A kettle's whistle cap has to shut itself when the thumb lets go. This piece does that. The hinge axis is the datum: x points forward, z up.

- Hinge pin: 2 mm, with 7 mm of free length between the cap's cheeks.
- Cap: a 3 mm bar in its tail, 9 mm from the axis and 31° above level toward the back when shut. It sinks through 62° as the cap opens and must be pushed up from below.
- Fixed rest: the inside of a steel wall at x = 2.2 mm, z = -14 mm.
- Torque: at least 17 N·mm with the cap shut, against steam. No more than 115 N·mm open, for the thumb.
- Wet steam at 100 °C.
- One per kettle, 100,000 a year.

The room is a short length of pin between two cheeks, which suits a torsion spring. It is coiled from 0.8 mm stainless spring wire, just over seven turns at 5.2 mm mean diameter. The coil is about 6.2 mm long between wire centres, so it fills nearly all of the 7 mm.

One straight leg runs down to the steel wall. The other passes under the bar and ends 10 mm from the coil, a little past it. Opening the cap winds the coil tighter.

The rate is about 0.5 N·mm per degree. Fitted with 50° of wind-up, the spring gives 25 N·mm shut and, 62° later, 56 N·mm open. Both lie inside the limits. Fully open, 56 N·mm on a section modulus of 0.05 mm³ is about 1,100 MPa, which only hard spring wire stands. The legs are coiled 60° open, since some of that goes as the coil settles on the pin.

The model, in CadQuery:

```python
"""Cap spring. A torsion spring along z, wound so that opening the cap winds it tighter.

Drawn as fitted, with the cap shut. Here z lies along the hinge axis, x points forward and y up.
"""

from math import asin, atan2, cos, degrees, radians, sin, sqrt
import cadquery as cq


def ray(length, angle):
    return cq.Vector(length * cos(radians(angle)), length * sin(radians(angle)))


NECK = cq.Vector(26, 132)
NECK_R = 57.5
NECK_T = 1.5
PIVOT = cq.Vector(78.5, 134)
BAR_D = 3
SWING, TAIL = 62, 9  # the cap's opening in degrees, and the bar's distance from the hinge axis
WIRE_D = 0.8
COIL_R = 2.6
COIL_PITCH = 0.85
COILS = 7
LEG_TIP = NECK + ray(NECK_R - NECK_T - WIRE_D / 2, -12.5) - PIVOT
LEG_IN = degrees(atan2(-LEG_TIP.y, -LEG_TIP.x) - asin(COIL_R / LEG_TIP.Length))
LEG_OUT = 180 - SWING / 2 + degrees(asin((COIL_R + (BAR_D + WIRE_D) / 2) / TAIL))
FIXED_LEG, MOVING_LEG, WRAP = sqrt(LEG_TIP.Length**2 - COIL_R**2), TAIL + 1, 360 * COILS + LEG_OUT - LEG_IN
COIL_L = COIL_PITCH * WRAP / 360

helix = cq.Wire.makeHelix(COIL_PITCH, COIL_L, COIL_R, center=cq.Vector(0, 0, -COIL_L / 2))
coil = helix.rotate(cq.Vector(0, 0, 0), cq.Vector(0, 0, 1), LEG_IN - 90).Edges()[0]
coil_start, coil_end = coil.startPoint(), coil.endPoint()
start, end = coil_start - ray(FIXED_LEG, LEG_IN), coil_end + ray(MOVING_LEG, LEG_OUT)
path = cq.Wire.assembleEdges(
    [cq.Edge.makeLine(start, coil_start), coil, cq.Edge.makeLine(coil_end, end)]
)

spring = (
    cq.Workplane(cq.Plane(origin=start, normal=ray(1, LEG_IN)))
    .circle(WIRE_D / 2)
    .sweep(path, isFrenet=True, transition="transformed")
)

result = spring
```
